A robot keeps its position memory alive with a lithium battery, and this small door in the connector panel brings the battery and its circuit board out together when it is opened. The panel is flat, with an opening 70 wide and 80 high and four M4 threads at 82 × 90 mm round the same centre, and a rubber gasket lies between panel and door; the battery, 50 × 29 × 16 mm, has two lugs 4 mm thick with holes 59 apart (68 over the lugs), and the board, 64 × 40 mm, stands on four spacers with M3 studs 4 mm long at 56 × 32. Both hang on the inside and must pass the opening; the place is dusty and splashed (IP54), and 300 doors are needed yearly.

The door is a flat plate that has to press a gasket evenly and give thread to six small fasteners. Steel sheet of 4 mm does both: it holds the M3 studs over their full length and gives an M4 screw more than five turns, so no nuts or welded studs are needed. Laser cutting makes the outline and all holes in one go, and the threads are tapped afterwards.

At 94 × 102 mm it overlaps the opening by 12 and 11 mm, which leaves room for the gasket and for the four 4.5 mm screw holes outside the opening.

The board sits 17 mm above the middle and the battery 22 below. That leaves 4.5 mm between them and at least 3 to the opening's top and bottom edges. The lugs pass with 1 mm on each side.

The tapped holes go right through, so only their studs and screws close them. That has to be checked in the splash test.

The part in CadQuery (millimetres):

```python
"""Battery door."""

import cadquery as cq

CLEARANCE = {3: 3.4, 4: 4.5, 5: 5.5, 6: 6.6, 8: 9, 10: 11, 12: 13.5, 16: 17.5, 20: 22}
PANEL = 4
DOOR_SIZE = (94, 102)
DOOR_BOLTS = (82, 90)
BOARD_AT = (0, 17)
BOARD_HOLES = (56, 32)
BATTERY_AT = (0, -22)
BATTERY = (50, 29, 16)


def battery_holes(at):
    return [(at[0] + u * (BATTERY[0] / 2 + 4.5), at[1]) for u in (-1, 1)]


result = (
    cq.Workplane("XY")
    .box(*DOOR_SIZE, PANEL, centered=(True, True, False))
    .edges("|Z")
    .fillet(6)
    .faces(">Z")
    .workplane(origin=(0, 0, PANEL))
    .rarray(*DOOR_BOLTS, 2, 2)
    .hole(CLEARANCE[4])
    .faces(">Z")
    .workplane(origin=(0, 0, PANEL))
    .pushPoints(battery_holes(BATTERY_AT))
    .hole(4)
    .faces(">Z")
    .workplane(origin=(*BOARD_AT, PANEL))
    .rarray(*BOARD_HOLES, 2, 2)
    .hole(3)
)
```
